Please house the hand controls of a golf trolley on its 25 mm handle tube. Datum: the tube's axis; x along it, z outward.

A rubber saddle on the tube is squeezed to 1.25 mm under the housing. The tube has pilot holes for 2.9 mm screws at x = ±35.5. The circuit board is 62 by 18 by 1.6 mm, with its outer face at z = 18.8 and holes for 2.2 mm screws at (-11.5, -3.5) and (8, 0). Through the top come a 9.5 mm bush at x = 21, 6 mm keys at x = -2 and -21, and a 3 mm lamp at (-11.5, 4). Their shoulders, at z = 26.8, press on a foam seal, 2 mm thick, that should be squeezed to 1.4. The speed knob's underside is at z = 30.8.

Thumbs, sun and rain act on it; the grip's load doesn't. 1,500 a year.

ASA stands sunlight better than ABS and moulds with a good surface, so the housing is one moulded cap, open toward the tube.

The seal sets the height: shoulders at 26.8 plus 1.4 mm of foam put the ceiling at z = 28.2. A 1.8 mm wall brings the top to 30, just under the knob. The cap is 86 by 25 mm, which leaves room for the board between two screw bosses. Its sides taper by 1.5 degrees for the mould.

The lower edge and both bosses are cut to a 13.75 mm radius, so the two long screws squeeze the saddle evenly. The board hangs from two posts, 9.4 mm long, and is screwed on from below; no screw of its own pierces the top.

Openings are 0.4 mm wider than the controls. Radii of 0.9 mm along the walls and 0.5 mm round the posts ease the corners under the ceiling.

The model, in CadQuery:

```python
"""Control pod. Its rim and its two bosses squeeze the gasket on the handle."""

import math
import cadquery as cq

TUBE_D = 25
CLEAR_M3 = 3.4
DRAFT = 0.6
TAPER = math.tan(math.radians(DRAFT))
POD_L = 86
POD_W = 25
POD_FOOT = 7.5
POD_TOP = 30
POD_WALL = 1.8
POD_R = 6
POD_SCREW = 35.5
POD_BOSS = 6.4
POD_FILLET, POST_FILLET = POD_WALL / 2, 0.5  # under the ceiling: along the walls, and round bosses and posts
GASKET_GAP = 1.25
POD_SEAL_GAP = 1.4
CONTROL_H = 8
KEYPAD_SCREWS = ((-11.5, -3.5), (8, 0))
KEYPAD_POST = 4.6
KEYPAD_TOP = POD_TOP - POD_WALL - POD_SEAL_GAP - CONTROL_H
POT_X, STOP_X, DISTANCE_X, LAMP_AT = 21, -2, -21, (-11.5, 4)
KEY_D = 6
LAMP_D = 3
POT_BUSH = 9.5
PILOT_2_2 = 1.8


def pilot(d, depth):
    """The room of a moulded hole below z = 0, for a thread-forming screw."""
    room = cq.Solid.makeCone(
        d / 2 - depth * TAPER * 0.7, d / 2 + depth * TAPER * 0.3, depth, cq.Vector(0, 0, -depth)
    )
    return cq.Workplane(obj=room)


POD_HOLES = [((POT_X, 0), POT_BUSH), ((STOP_X, 0), KEY_D), ((DISTANCE_X, 0), KEY_D), (LAMP_AT, LAMP_D)]

ceiling = POD_TOP - POD_WALL
outline = cq.Sketch().rect(POD_L, POD_W).vertices().fillet(POD_R)
inside = cq.Sketch().rect(POD_L - 2 * POD_WALL, POD_W - 2 * POD_WALL).vertices().fillet(POD_R - POD_WALL)

part = (
    cq.Workplane("XY")
    .placeSketch(outline)
    .extrude(POD_TOP, taper=1.5)
    .faces(">Z")
    .edges()
    .fillet(2)
    .cut(cq.Workplane("XY").placeSketch(inside).extrude(ceiling, taper=1.5))
)
for k in (-1, 1):
    part = part.union(
        cq.Workplane(obj=cq.Solid.makeCone(POD_BOSS / 2 - 0.3, POD_BOSS / 2, ceiling, cq.Vector(k * POD_SCREW, 0, 0)))
    )
part = part.cut(cq.Workplane("YZ").circle(TUBE_D / 2 + GASKET_GAP).extrude(POD_L, both=True))
part = part.cut(cq.Workplane("XY").box(2 * POD_L, 2 * POD_W, POD_FOOT, centered=(True, True, False)))
for x, y in KEYPAD_SCREWS:
    post = cq.Solid.makeCone(
        KEYPAD_POST / 2, KEYPAD_POST / 2 + 0.2, ceiling - KEYPAD_TOP, cq.Vector(x, y, KEYPAD_TOP)
    )
    part = part.union(cq.Workplane(obj=post))

underside = part.faces("|Z").faces(">Z[-2]").val()
part = part.newObject(underside.outerWire().Edges()).fillet(POD_FILLET)
underside = part.faces("|Z").faces(">Z[-2]").val()
part = part.newObject([edge for wire in underside.innerWires() for edge in wire.Edges()]).fillet(POST_FILLET)

for x, y in KEYPAD_SCREWS:
    part = part.cut(
        pilot(PILOT_2_2, ceiling - KEYPAD_TOP).rotate((0, 0, 0), (1, 0, 0), 180).translate((x, y, KEYPAD_TOP))
    )
for k in (-1, 1):
    screw = cq.Solid.makeCone(
        CLEAR_M3 / 2 + POD_TOP * TAPER - 0.1, CLEAR_M3 / 2 - 0.1, POD_TOP, cq.Vector(k * POD_SCREW, 0, 0)
    )
    part = part.cut(cq.Workplane(obj=screw))
for at, d in POD_HOLES:
    part = part.cut(cq.Workplane("XY").moveTo(*at).circle(d / 2 + 0.2).extrude(POD_TOP))

result = part
```
